This part tops the steel column that carries a massage robot's arm and, beside it, the operator's screen. All positions are from the arm's vertical axis, x away from the bed, y toward its head.

- Below: a square tube, 80 x 80 x 4, centred at x 10, y 0.
- Above: the arm's base, with a flange 12 thick, four M8 screws on a 132 circle at 45° to the axes, and a pilot 49.8 across and 3 deep. The arm's leads rise through the middle.
- The screen's mount: two M6 screws at x −20 and 26, y 108.
- Room inside the cover: 62 toward the bed, 134 either way along it.
- Load from the arm: 157 N m in any direction, and 220 N of weight.
- Indoors; 200 a year.

The arm's accuracy starts here, so I want a stiff plate more than a strong one. The screws are loaded most when the 157 N m tip the arm along a diagonal: one screw then pulls against the far one, 132 mm away, with 157 / 0.132 = 1190 N. All four sit just outside the column's walls, so the plate bends over a lever of some 20 mm at most.

I use 15 mm S235, cut by laser and welded to the column. An M8 x 25 screw through the 12 mm flange finds 13 mm of thread in it and doesn't stick out below. The 50.2 mm hole centres the arm's pilot and lets the leads through.

The outline is 116 wide, which clears the cover on the bed side. Along the bed it runs from −75 to 128: one plate then carries arm and screen, and the screen needs no bracket of its own. The six threads are tapped, four M8 and two M6. The corners are rounded to 12 mm.

The part in build123d (millimetres):

```python
"""Arm plate."""

import functools
import math
from dataclasses import dataclass
from types import SimpleNamespace as Sizes
from build123d import *

PITCH = {3: 0.5, 4: 0.7, 5: 0.8, 6: 1, 8: 1.25, 10: 1.5, 12: 1.75, 16: 1.5, 22: 1.5}
CLEARANCE = {3: 3.4, 4: 4.5, 5: 5.5, 6: 6.6, 8: 9, 10: 11}
WIDE_HOLE = {4: 5.5, 6: 7, 8: 10}  # takes up the scatter of a weldment
SUNK_HEAD = {3: 6.72, 4: 8.96}  # ISO 10642
SUNK_BY = 0.3
UP, DOWN = (0, 0, 1), (0, 0, -1)
CABINET_X = 235
SKIRT_Z, DECK_Z = 28, 492
PANEL_T, PANEL_GAP = 1.5, 1.5
END_SEAM_Y, MID_SEAM_Y = 395, -77
PANEL_SCREW_YS = (-420, -370, MID_SEAM_Y - 29, MID_SEAM_Y + 29, 370, 420)
TUBE = 40
DEEP_TUBE = 60
TUBE_R = 6
CASTER_H = 102  # a stock caster
TOP_Z = DECK_Z - TUBE / 2
PANEL_SCREW_ZS = (86, TOP_Z)
RAIL_X = CABINET_X - PANEL_T - TUBE / 2
POST_Y = 455
BEARER = Sizes(x=75, w=40, h=40, wall=4, r=6, head=847, foot=690, bolt_y=660)  # they carry the deck's ends, at 65 MPa with 2000 N over the hanger
POST_FOOT_T = 12  # the upper frame is bolted to the base, so that no weld follows the milling of the seats
FOOT_FLANGE = Sizes(w=448, t=15, bolts=(320, 32))  # it leaves less than a finger's room between frame and end shell
FOOT_PLATE = Sizes(x=268, y0=568, y1=711, t=12, r=14)
TAB_W, TAB_T, TAB_END = 20, 4, 9
LIP_SCREW, SKIRT_SCREW = (227, 95), (245, 54)  # x and z
CASTER = Sizes(x=240, y=655, trail=41, wheel_d=63, wheel_w=27, pad_y=17, pad_d=46, stem=12)
SERVICE = Sizes(x=171, z0=121, z1=436, r=10, screw_x=163, screw_z=408)
FAN = Sizes(z=287, size=120, holes=105, deep=25, mouth=114, guard=124, guard_t=11)  # 120 mm fan frame
PLATE = Sizes(x=-55, z=171, w=168, h=68, t=6, r=22, screws=(146, 50))
INLET_XS, NETWORK_X, SWITCH_X = (-106, -68), -33, -5  # mains and handset, network, switch
NETWORK_HOLE, SWITCH_HOLE = (15, 17), (12.9, 19.2)
BREAKER = Sizes(x=76, z=183, w=54, h=82, deep=50, nose_h=45, nose=22, screws=84)  # three 18 mm modules
PANEL_STUD = Sizes(x=PLATE.x, z=196, length=12)  # the panel's earth, behind the connector plate
LEATHER = 1
WRAP = 25
SHELF_Z = 306
BOLSTER = Sizes(x=45, y=-343, length=540, w=188, h=120, edge=10, foot=12)
BOLSTER_SEAM = BOLSTER.length / 2 - BOLSTER.edge
HANGER = Sizes(y=810, top=(2 * BEARER.x + 30, 74, 8), foot=(108, 68, 12), screws=(2 * BEARER.x, 48), knob=8, dowels=-14)
KNOB = Sizes(d=50, h=13, thread=10, stud=25)
TONGUE = Sizes(w=70, t=15, y0=782, y1=1130, hole_x=24, screw_ys=(950, 1110))
WASHER_T = 1.6
HANGER.z = SHELF_Z + LEATHER - WASHER_T
TRAVEL = 630
CARRIAGE_Y = 224
LIMIT_AT = 2
PAD = Sizes(t=8, stock=10)  # rails and screw supports sit on pads, which are milled from one zero after the base's last weld
GUIDE = Sizes(length=860, w=15, h=28, pitch=60, count=14, block_w=34, block_l=61, holes=26, thread=5, block_y=52, z=CASTER_H + PAD.t)  # size 15 profile rail
CARRIAGE = Sizes(x=231, y=85, t=10, stock=12, z=GUIDE.z + GUIDE.h)  # its underside is faced once the outrigger is welded on
CARRIAGE_TOP = CARRIAGE.z + CARRIAGE.t
OUTRIGGER = Sizes(w=100, h=60, wall=4, r=6, x0=-115, x1=590, lead_x=500)
OUTRIGGER_Z = CARRIAGE_TOP + OUTRIGGER.h / 2
SLOT_Z = (CARRIAGE_TOP - 4, CARRIAGE_TOP + OUTRIGGER.h + 4)
BELLOWS_GUIDE = Sizes(t=1.5, lip=35, foot=78, tab=(4, 23), screw=70, screw_ys=(-360, -120, 120, 360))  # heights from the slot's middle
FLOOR_Z = CASTER_H - DEEP_TUBE
DRIVE_PLATE = Sizes(x=203, y=POST_Y - 10, t=5)  # it also closes the cabinet from below
SUPPORT = Sizes(w=60, centre=25, foot=32.5, h=43, boss=34, fixed_y=-380, fixed_t=25, free_y=390, free_t=20, screws=(46, 13), pad=(70, 32))  # BK12 and BF12
BALL_SCREW = Sizes(x=60, z=FLOOR_Z + PAD.t + SUPPORT.centre, d=16, journal=12, end=10, end_l=15, length=810, nut_d=28, nut_l=42, flange=48, flange_t=10, bolts=38)  # 1605
NUT_BLOCK = Sizes(w=56, y0=5, y1=45, low=22, screws=(40, 22), shim=1)  # at a buffer, nut and block are still 10 from the supports
PULLEY = Sizes(teeth=24, pitch=5, d=37.05, w=10, flange=42, flange_t=1, hub=28, hub_l=7, flat=0.5, y=-394)  # HTD 5M
BELT = Sizes(length=350, w=9, back=1.7, rise=7.5)
BELT.span = (BELT.length - PULLEY.teeth * PULLEY.pitch) / 2
SERVO = Sizes(frame=60, length=105, bolts=70, pilot=50, shaft=11, shaft_l=30, y=PULLEY.y + 13,  # 60 mm servo face; it lies beside the screw
              x=BALL_SCREW.x - BELT.span * math.cos(math.radians(BELT.rise)), z=BALL_SCREW.z + BELT.span * math.sin(math.radians(BELT.rise)))
SERVO_BRACKET = Sizes(w=70, t=5, foot=52, screws=44, screw_y=-43, slot=14)  # the slots tension the belt
LIMIT = Sizes(length=32, w=20, h=8, x=BALL_SCREW.x - NUT_BLOCK.w / 2, screw_x=-11, screws=10)  # inductive, under the nut block
LEAD_CLAMP = Sizes(length=52, w=12, screws=42, slot=(31, 4.4), ys=(-395, -20))
CHAIN = Sizes(x=-155, w=47, h=15, inside=(40, 10.5), r=38, pitch=20, links=24, fixed_y=40, moving_y=36, end=20, ears=58, ear_t=2, screws=24)  # energy chain
CHAIN.z = FLOOR_Z + CHAIN.h / 2
CHAIN.turn_y = (CHAIN.links * CHAIN.pitch - math.pi * CHAIN.r + CHAIN.fixed_y + CARRIAGE_Y + CHAIN.moving_y) / 2
LEAD_WINDOW = Sizes(w=46, length=60, y=-18)  # in the carriage plate
ARM_X = 525
COLUMN = Sizes(x=535, w=80, wall=4, r=6, z0=OUTRIGGER_Z + OUTRIGGER.h / 2, z1=803, cable=25)
ARM_PLATE = Sizes(w=116, y0=-75, y1=128, t=15, hole=50)
BASE = Sizes(flange=150, flange_t=12, bolts=132, z=COLUMN.z1 + ARM_PLATE.t)  # four M8 on a 132 circle
MOUNT = Sizes(x=528, y=108, w=64, screws=46, z=850, pivot=(117, 898), rise=34, arm_w=26, arm_h=30, stub=16, tilt=12)
FRAME_EARTH, CARRIAGE_EARTH = (130, -400), (-200, -20)


@dataclass
class Drilled:
    """A hole: where it starts, the way it runs, the drill's size, and what follows the drill."""

    at: tuple
    along: tuple
    d: float
    depth: float
    tap: float = 0
    tap_depth: float = 0
    countersink: float = 0
    ream: float = 0
    pitch: float = 0


def tapped(at, along, size, depth, through=False, fine=0):
    pitch = fine or PITCH[size]
    core = math.ceil(round((size - pitch) * 10, 3)) / 10
    return Drilled(at, along, core, depth + (4.5 if through else 3) * pitch, size, depth + 2.5 * pitch * through, pitch=pitch)


def clear(at, along, size, depth, sunk=False):
    return Drilled(at, along, CLEARANCE[size], depth + 1, countersink=round(SUNK_HEAD[size] + 2 * SUNK_BY, 1) * sunk if sunk else 0)


def polar(r, angle, z=0):
    return (r * math.cos(math.radians(angle)), r * math.sin(math.radians(angle)), z)


def spread(count, first=None):
    return [(180 / count if first is None else first) + k * 360 / count for k in range(count)]


def corners(a, b):
    return [(u * a / 2, v * b / 2) for u in (-1, 1) for v in (-1, 1)]


def outline(points, plane=Plane.XZ):
    """A closed sketch through the points; a third number rounds that corner."""
    with BuildSketch(plane) as sketch:
        twice_area = sum(a[0] * b[1] - a[1] * b[0] for a, b in zip(points, [*points[1:], points[0]]))
        Polygon(*[p[:2] for p in (points if twice_area > 0 else points[::-1])], align=None)
        for x, y, r in [p for p in points if len(p) > 2]:
            fillet(sketch.vertices().sort_by_distance((x, y, 0))[0], r)
    return sketch.sketch


def turn(profile, mode=Mode.ADD):
    """Revolves an outside and an inside line, both with z rising, about Z."""
    outside, inside = profile
    revolve(outline([*outside, *inside[::-1]]), Axis.Z, mode=mode)


@functools.cache
def drill_body(d, depth, tap, tap_depth, countersink, ream):
    mouth = (tap or ream or d) / 2
    side = [(countersink / 2 + 1.2, -1.2), (mouth, countersink / 2 - mouth)] if countersink else [(mouth, -0.5)]
    side += [(mouth, tap_depth), (d / 2, tap_depth)] if tap else [(mouth, depth - 0.5), (d / 2, depth - 0.5)] if ream else []
    with BuildPart(mode=Mode.PRIVATE) as body:
        turn(([*side, (d / 2, depth)], [(0, side[0][1]), (0, depth + 0.3 * d)]))
    return body.part


def drill(holes):
    add([Plane(h.at, z_dir=h.along) * drill_body(h.d, h.depth, h.tap, h.tap_depth, h.countersink, h.ream) for h in holes], mode=Mode.SUBTRACT)


def bores(d, places, along, length):
    """Plain round holes with flat floors."""
    with Locations([Plane(at, z_dir=along) for at in places]):
        Cylinder(d / 2, length, align=(Align.CENTER, Align.CENTER, Align.MIN), mode=Mode.SUBTRACT)


FOOT_BOLTS = corners(*FOOT_FLANGE.bolts)
NUT_BLOCK_Y = (NUT_BLOCK.y0 + NUT_BLOCK.y1) / 2
NUT_BLOCK_SCREWS = [(BALL_SCREW.x + u, NUT_BLOCK_Y + v) for u, v in corners(*NUT_BLOCK.screws)]
BLOCK_SCREWS = [(sx * RAIL_X + u, sy * GUIDE.block_y + v) for sx in (-1, 1) for sy in (-1, 1) for u, v in corners(GUIDE.holes, GUIDE.holes)]


def oblong(x0, x1, y0, y1, r):
    return [(x0, y0, r), (x1, y0, r), (x1, y1, r), (x0, y1, r)]


def centred(w, h, r, x=0, y=0):
    return oblong(x - w / 2, x + w / 2, y - h / 2, y + h / 2, r)


def corners_in_turn(w, h):
    return [corner[:2] for corner in centred(w, h, 0)]


def flat(t, edge, rounds=(), windows=(), holes=()):
    """rounds: (x, y, d) and windows: outlines, both cut by the laser; holes: (x, y, size) tapped afterwards."""
    return Sizes(t=t, edge=edge, rounds=list(rounds), windows=list(windows), holes=[tapped((x, y, t), DOWN, size, t, True) for x, y, size in holes])


def side_panel(y0, y1, z0, z1, screw_ys, screw_zs):
    """Drawn as seen from the near side, with x along -y of the bed."""
    return flat(PANEL_T, oblong(-y1 + PANEL_GAP / 2, -y0 - PANEL_GAP / 2, z0, z1, 1), [(-y, z, WIDE_HOLE[4]) for y in screw_ys if y0 < y < y1 for z in screw_zs])


def tab(screw_z):
    return flat(TAB_T, oblong(-TAB_W / 2, TAB_W / 2, -TAB_END, CASTER_H - screw_z - 0.1, 1), holes=[(0, 0, 4)])


FIXED_Y, FREE_Y = SUPPORT.fixed_y + SUPPORT.fixed_t / 2, SUPPORT.free_y + SUPPORT.free_t / 2
SUPPORT_PAD_YS = (FIXED_Y, FREE_Y + SUPPORT.screws[1] / 2)
PAD_HOLES = [(x, pad_y + y) for pad_y in SUPPORT_PAD_YS for x, y in corners(*SUPPORT.screws)]
BRACKET_SCREWS = [(side * SERVO_BRACKET.screws / 2, SERVO_BRACKET.screw_y) for side in (-1, 1)]
LIMIT_YS = (NUT_BLOCK.y0 - TRAVEL / 2 - LIMIT_AT, NUT_BLOCK.y1 + TRAVEL / 2 + LIMIT_AT)
LIMIT_SCREWS = [(LIMIT.x + LIMIT.screw_x, y + side * LIMIT.screws / 2) for y in LIMIT_YS for side in (-1, 1)]
CLAMP_SCREWS = [(CHAIN.x + side * LEAD_CLAMP.screws / 2, y) for y in LEAD_CLAMP.ys for side in (-1, 1)]
CHAIN_SCREWS = [(CHAIN.x + side * CHAIN.ears / 2, CHAIN.fixed_y - CHAIN.end / 2) for side in (-1, 1)]
CHAIN_END_SCREWS = [(CHAIN.x + side * CHAIN.screws / 2, CHAIN.moving_y) for side in (-1, 1)]
FLOOR_THREADS = [(x, y, size) for size, places in ((3, LIMIT_SCREWS), (4, [*CLAMP_SCREWS, *CHAIN_SCREWS, FRAME_EARTH]), (5, [(SERVO.x + x, SERVO.y + y) for x, y in BRACKET_SCREWS])) for x, y in places]
MOUNT_SCREWS = [(MOUNT.x - ARM_X + side * MOUNT.screws / 2, MOUNT.y) for side in (-1, 1)]
PLATE_SCREWS = [(PLATE.x + u, PLATE.z + v) for u, v in corners(*PLATE.screws)]
FAN_SCREWS = [(u, FAN.z + v) for u, v in corners(FAN.holes, FAN.holes)]
BREAKER_SCREWS = [(BREAKER.x + side * BREAKER.screws / 2, BREAKER.z) for side in (-1, 1)]
SERVICE_SCREWS = [(side * SERVICE.screw_x, SERVICE.screw_z) for side in (-1, 1)]
LOW_PLATE_SCREWS = [p for p in PLATE_SCREWS if p[1] < PLATE.z]
HIGH_PLATE_SCREWS = [p for p in PLATE_SCREWS if p[1] > PLATE.z]
CLINCH_HOLE = 5.4
SHELF_DOWELS = [(side * TONGUE.hole_x, HANGER.dowels) for side in (-1, 1)]
SHELF_NUTS = [(side * TONGUE.hole_x, y) for side in (-1, 1) for y in TONGUE.screw_ys]
FLATS = {
    "Drive plate": flat(DRIVE_PLATE.t, centred(2 * DRIVE_PLATE.x, 2 * DRIVE_PLATE.y, 3), [(BALL_SCREW.x + x, y, 7) for x, y in PAD_HOLES], holes=FLOOR_THREADS),
    "Support pad": flat(PAD.t, centred(*SUPPORT.pad, 3), holes=[(x, y, 6) for x, y in corners(*SUPPORT.screws)]),
    "Nut shim": flat(NUT_BLOCK.shim, centred(NUT_BLOCK.w, NUT_BLOCK.y1 - NUT_BLOCK.y0, 2), [(x, y, 6) for x, y in corners(*NUT_BLOCK.screws)]),  # its thickness is picked to set the nut on the screw's axis
    "Post foot": flat(POST_FOOT_T, centred(TUBE, TUBE, TUBE_R), holes=[(0, 0, 8)]),
    "Foot flange": flat(FOOT_FLANGE.t, centred(FOOT_FLANGE.w, DEEP_TUBE, 4), holes=[(x, z, 8) for x, z in FOOT_BOLTS]),
    "Foot plate": flat(FOOT_PLATE.t, oblong(-FOOT_PLATE.x, FOOT_PLATE.x, FOOT_PLATE.y0 - CASTER.y, FOOT_PLATE.y1 - CASTER.y, FOOT_PLATE.r), holes=[(side * CASTER.x, 0, CASTER.stem) for side in (-1, 1)]),
    "Lip tab": tab(LIP_SCREW[1]),
    "Skirt tab": tab(SKIRT_SCREW[1]),
    "Carriage plate": flat(CARRIAGE.t, centred(2 * CARRIAGE.x, 2 * CARRIAGE.y, 3), windows=[centred(LEAD_WINDOW.w, LEAD_WINDOW.length, 8, CHAIN.x, LEAD_WINDOW.y)], holes=[(*CARRIAGE_EARTH, 4)]),
    "Arm plate": flat(ARM_PLATE.t, oblong(-ARM_PLATE.w / 2, ARM_PLATE.w / 2, ARM_PLATE.y0, ARM_PLATE.y1, 12), [(0, 0, ARM_PLATE.hole + 0.2)],
                      holes=[(*polar(BASE.bolts / 2, a)[:2], 8) for a in spread(4)] + [(x, y, 6) for x, y in MOUNT_SCREWS]),
    "Hanger top": flat(HANGER.top[2], centred(*HANGER.top[:2], 8), [(x, y, WIDE_HOLE[6]) for x, y in corners(*HANGER.screws)] + [(0, 0, 12)]),
    "Hanger foot": flat(HANGER.foot[2], centred(*HANGER.foot[:2], 8), holes=[(0, HANGER.knob, KNOB.thread)]),
    "Shelf tongue": flat(TONGUE.t, oblong(-TONGUE.w / 2, TONGUE.w / 2, TONGUE.y0, TONGUE.y1, 8)),
    "Long side panel": side_panel(MID_SEAM_Y, END_SEAM_Y, SKIRT_Z, DECK_Z - 1, PANEL_SCREW_YS, PANEL_SCREW_ZS),
    "Short side panel": side_panel(-END_SEAM_Y, MID_SEAM_Y, SKIRT_Z, DECK_Z - 1, PANEL_SCREW_YS, PANEL_SCREW_ZS),
    "Far skirt panel": side_panel(-END_SEAM_Y, END_SEAM_Y, SKIRT_Z, SLOT_Z[0], PANEL_SCREW_YS, PANEL_SCREW_ZS[:1]),
    "Service panel": flat(PANEL_T, oblong(-SERVICE.x, SERVICE.x, SERVICE.z0, SERVICE.z1, SERVICE.r),
                          [(0, FAN.z, FAN.mouth), (PANEL_STUD.x, PANEL_STUD.z, 4)] + [(x, z, CLEARANCE[4]) for x, z in FAN_SCREWS + BREAKER_SCREWS + SERVICE_SCREWS + LOW_PLATE_SCREWS] + [(x, z, CLINCH_HOLE) for x, z in HIGH_PLATE_SCREWS],
                          [centred(126, 28, 3, PLATE.x - 2, PLATE.z), centred(BREAKER.w + 1, BREAKER.nose_h + 1, 0.5, BREAKER.x, BREAKER.z)]),
    "Connector plate": flat(PLATE.t, centred(PLATE.w, PLATE.h, PLATE.r, PLATE.x, PLATE.z), [(x, z, CLEARANCE[4]) for x, z in PLATE_SCREWS],
                            [centred(*NETWORK_HOLE, 0.2, NETWORK_X, PLATE.z), centred(*SWITCH_HOLE, 0.2, SWITCH_X, PLATE.z)], [(x, PLATE.z, 16) for x in INLET_XS]),
    "Bolster base": flat(LEATHER, corners_in_turn(2 * BOLSTER_SEAM, BOLSTER.w - 2 * WRAP)),
}
FLATS["Carriage plate"].holes += [clear((x, y, CARRIAGE.t), DOWN, 4, CARRIAGE.t) for x, y in BLOCK_SCREWS + CHAIN_END_SCREWS] + [clear((x, y, CARRIAGE.t), DOWN, 5, CARRIAGE.t) for x, y in NUT_BLOCK_SCREWS]
FLATS["Far skirt panel"].rounds += [(y, OUTRIGGER_Z - BELLOWS_GUIDE.screw, CLINCH_HOLE) for y in BELLOWS_GUIDE.screw_ys]
FLATS["Hanger foot"].holes += [Drilled((x, y, 0), UP, 5.8, HANGER.foot[2] + 2, ream=5.98) for x, y in SHELF_DOWELS]
FLATS["Shelf tongue"].holes += [clear((x, y, TONGUE.t), DOWN, size, TONGUE.t) for x, y, size in
                                [(0, HANGER.y + HANGER.knob, KNOB.thread), *[(x, y, 6) for x, y in SHELF_NUTS], *[(x, HANGER.y + y, 6) for x, y in SHELF_DOWELS]]]
name = "Arm plate"

f = FLATS[name]
with BuildPart() as part:
    extrude(outline(f.edge, Plane.XY), f.t)
    for window in f.windows:
        extrude(outline(window, Plane.XY), f.t, mode=Mode.SUBTRACT)
    for x, y, d in f.rounds:
        bores(d, [(x, y, 0)], UP, f.t)
    if f.holes:
        drill(f.holes)

result = part.part
```
